This covers the magnet of a three-pole, 228 A contactor and carries its contacts. Datum: the contactor's centre on its chassis, x across the poles, z forward.
- Chassis: M5 nuts at (±62, ±71).
- Carrier: a beam 129 × 44 rests at z 89 and moves 9 back, guided. Its towers, 32 × 14, pass forward at x -45, 0, 45.
- A 5 mm pin leaves the carrier sideways at y 15, z 83, or diagonally opposite.
- Rockers, 3 thick, enter either side at y ±36.7, up to z 71.
- A board 40 wide leaves at +y, z 8 to 9.6.
- The magnet's coil needs air, let in at the foot at -y.
- Front, z 97: six live bars, 20 wide, on M5 screws at y ±52, their end nuts tightened to 15 N·m; an arc cover on M5 at (±22.5, ±52); arc walls 1.5 × 30, at 17.75 beside each pole, y ±29.
- Hot bars, arcs.
- 1,000 a year.

It must insulate, stay stiff under hot bars and stand arcs, so it is BMC, a thermoset, pressed in a two-part mould that 1,000 a year can carry.

The shape is a hood with 4 mm walls and an 8 mm deck, from z 89, where the carrier rests, to 97. Three openings and four ribs guide the carrier with 0.25 mm of play a side. Ribs 4 mm high flank each bar, so tightening its end nut cannot turn it. Ten tapered holes take brass M5 inserts, and shallow slots hold the arc walls.

Pin, rockers and board all pass through slots that are open at the foot. Their edges lean by 3°, so core and cavity shut on each other there and the mould needs no slides. Most other faces have 1° of draft, the guides and insert holes 0.5°. Pin slots lie diagonally opposite, so one moulding serves either pin position.

CAD program (CadQuery, mm):

```python
"""Contactor housing. A hood over the magnet, whose roof is the contact deck."""

import math
import cadquery as cq

POLES = (-1, 0, 1)
PHASE_PITCH = 45
DRAFT = 1
GUIDE_DRAFT = 0.5
WALL = 4
SHUT_DRAFT = 3  # where core and cavity shut on each other
CONTACT_GAP, WIPE = 7, 2
STROKE = CONTACT_GAP + WIPE
CORE_W = 84
CORE_LEG = 27.5
ARMATURE_LEG = 14.5
YOKE = CORE_W / 6
CORE_Z = 2.5
POLE_Z = CORE_Z + YOKE + CORE_LEG
DRIVER_LEVEL = 8
DRIVER_TONGUE = 40
DRIVER_PLAY = 1.5
ARMATURE_Z = POLE_Z + STROKE + ARMATURE_LEG + YOKE  # its back, open
ARMATURE_FLOAT = 1.5
BEAM_W = 44
BEAM_T = 6
BEAM_END = (16, 12)
CEILING_Z = ARMATURE_Z + ARMATURE_FLOAT + BEAM_T  # the carrier rests here when open
DECK_Z = CEILING_Z + 8
HOUSING_W, HOUSING_H, HOUSING_R = 140, 124, 7  # at the deck
LUG_T, LUG_SCREWS = 7, [(i * 62, j * 71) for i in (-1, 1) for j in (-1, 1)]  # beside the outer bars, in reach from the front
FOOT_LUG, INSERT_BOSS, CONTACT_RIB, AIR_NOTCH = (16, 22), (13, 15), (5, 41, 4), (12, 10)
TOWER = (32, 14)
GUIDE_RIB, GUIDE_SPAN, GUIDE_PLAY, SEAT_PLAY = (12, 25), 124, 0.25, 0.3
SIDE_PIN_Y = 15
SIDE_SLOT = 7
INSERT_D = 6.4
INSERT_HOLE = 12
BAR_W = 20
CONTACT_IN = 15
CONTACT_SCREW_Y = 52
CHUTE_W, CHUTE_Y, CHEEK_L, CHEEK_T, CHEEK_SUNK = 34, 29, 30, 1.5, 2
CONTACT_SCREWS = [(k * PHASE_PITCH, s * CONTACT_SCREW_Y) for k in POLES for s in (-1, 1)]
ARC_COVER_SCREWS = [(i * PHASE_PITCH / 2, s * CONTACT_SCREW_Y) for i in (-1, 1) for s in (-1, 1)]
ROCKER_HUB = 28
ROCKER_NOSE = 14
ROCKER_RISE = 8
ROCKER_T = 3
ROCKER_PLAY = 0.2
ROCKER_FREE = 5  # the carrier's travel until it meets a level rocker
ROCKER_Z = CEILING_Z - BEAM_END[1] - ROCKER_FREE - ROCKER_NOSE / 2 - ROCKER_RISE
BUSH_L = ROCKER_T + 2 * ROCKER_PLAY
TRESTLE_L = 70
ROCKER_Y, ROCKER_SLOT = (TRESTLE_L + BUSH_L) / 2, (5, ROCKER_Z + ROCKER_HUB / 2 + 2)
BOARD_T = 1.6
CLEAR = {3: 3.4, 4: 4.5, 5: 5.5, 6: 6.6, 8: 9}


def across(size):
    return -size / 2, size / 2


def placed(solid, level, spots):
    """Copies of a solid at the spots on a level."""
    return (
        cq.Workplane("XY", origin=(0, 0, level))
        .pushPoints(spots)
        .eachpoint(lambda loc: solid.moved(loc), True)
    )


def drafted(w, h, start, end, spots=((0, 0),), r=0, draft=DRAFT):
    """Moulded pads or pockets, w x h at level start, that narrow toward level end."""
    outline = cq.Sketch().rect(w, h)
    if r:
        outline = outline.vertices().fillet(r)
    pad = cq.Workplane("XY").placeSketch(outline).extrude(abs(end - start), taper=draft)
    if end < start:
        pad = pad.rotate((0, 0, 0), (1, 0, 0), 180)
    return placed(pad.val(), start, spots)


def bosses(d, start, end, spots, draft=DRAFT):
    """Round moulded bosses or cored holes that narrow toward level end."""
    length = abs(end - start)
    up = cq.Vector(0, 0, 1 if end > start else -1)
    cone = cq.Solid.makeCone(d / 2, d / 2 - lean(length, draft), length, cq.Vector(0, 0, 0), up)
    return placed(cone, start, spots)


def lean(height, draft=DRAFT):
    return height * math.tan(math.radians(draft))


def housing_slots():
    """The rooms of the slots that rise from the housing's foot: for the carrier's pin, the rockers, the coil's air and the driver's tongue."""
    sides = [(SIDE_SLOT, CEILING_Z - 2, [(s * HOUSING_W / 2, s * SIDE_PIN_Y) for s in (-1, 1)]),
             (*ROCKER_SLOT, [(x, y) for x in across(HOUSING_W) for y in across(2 * ROCKER_Y)])]
    ends = [(*AIR_NOTCH, -HOUSING_H / 2), (DRIVER_TONGUE + 2 * DRIVER_PLAY, DRIVER_LEVEL + BOARD_T + DRIVER_PLAY, HOUSING_H / 2)]
    slots = cq.Workplane("XY")
    for width, height, spots in sides:
        slots = slots.add(drafted(5 * WALL, width + 2 * lean(height, SHUT_DRAFT), 0, height, spots, draft=SHUT_DRAFT))
    for width, height, y in ends:
        slots = slots.add(drafted(width + 2 * lean(height, SHUT_DRAFT), 3 * WALL, 0, height, [(0, y)], draft=SHUT_DRAFT))
    return slots


w, h = HOUSING_W + 2 * lean(DECK_Z), HOUSING_H + 2 * lean(DECK_Z)
xs, seats = [k * PHASE_PITCH for k in POLES], CONTACT_SCREWS + ARC_COVER_SCREWS
guides = [(x, y) for x in across(GUIDE_SPAN) for y in across(BEAM_W + WALL + 2 * GUIDE_PLAY)]
ribs = [(x + u, y) for x in xs for u in across(BAR_W + CONTACT_RIB[0] + SEAT_PLAY) for y in across(2 * CONTACT_IN + CONTACT_RIB[1])]
cheeks = [(x + u, y) for x in xs for u in across(CHUTE_W + CHEEK_T) for y in across(2 * CHUTE_Y)]

housing = (
    drafted(w, h, 0, DECK_Z, r=HOUSING_R + lean(DECK_Z))
    .union(drafted(*FOOT_LUG, 0, LUG_T, [(x, y - math.copysign(WALL, y)) for x, y in LUG_SCREWS], r=3))
    .cut(drafted(w - 2 * WALL, h - 2 * WALL, 0, CEILING_Z, r=HOUSING_R + lean(DECK_Z) - WALL))
    .cut(cq.Workplane("XY").pushPoints(LUG_SCREWS).circle(CLEAR[5] / 2).extrude(LUG_T))
    .union(drafted(GUIDE_RIB[0], WALL, CEILING_Z, CEILING_Z - GUIDE_RIB[1], guides, draft=GUIDE_DRAFT))
    .union(drafted(*INSERT_BOSS, CEILING_Z, DECK_Z - INSERT_HOLE - 3, [(x, y + math.copysign(1, y)) for x, y in seats], r=2))
    .cut(bosses(INSERT_D, DECK_Z, DECK_Z - INSERT_HOLE, seats, GUIDE_DRAFT))
    .cut(drafted(TOWER[0] + 2 * GUIDE_PLAY, TOWER[1] + 2 * GUIDE_PLAY, CEILING_Z, DECK_Z, [(x, 0) for x in xs], draft=GUIDE_DRAFT))
    .union(drafted(*CONTACT_RIB[:2], DECK_Z, DECK_Z + CONTACT_RIB[2], ribs))  # they take the torque of the terminal nuts
    .cut(drafted(CHEEK_T + SEAT_PLAY, CHEEK_L + SEAT_PLAY, DECK_Z, DECK_Z - CHEEK_SUNK, cheeks))
    .cut(housing_slots())
)

result = housing
```
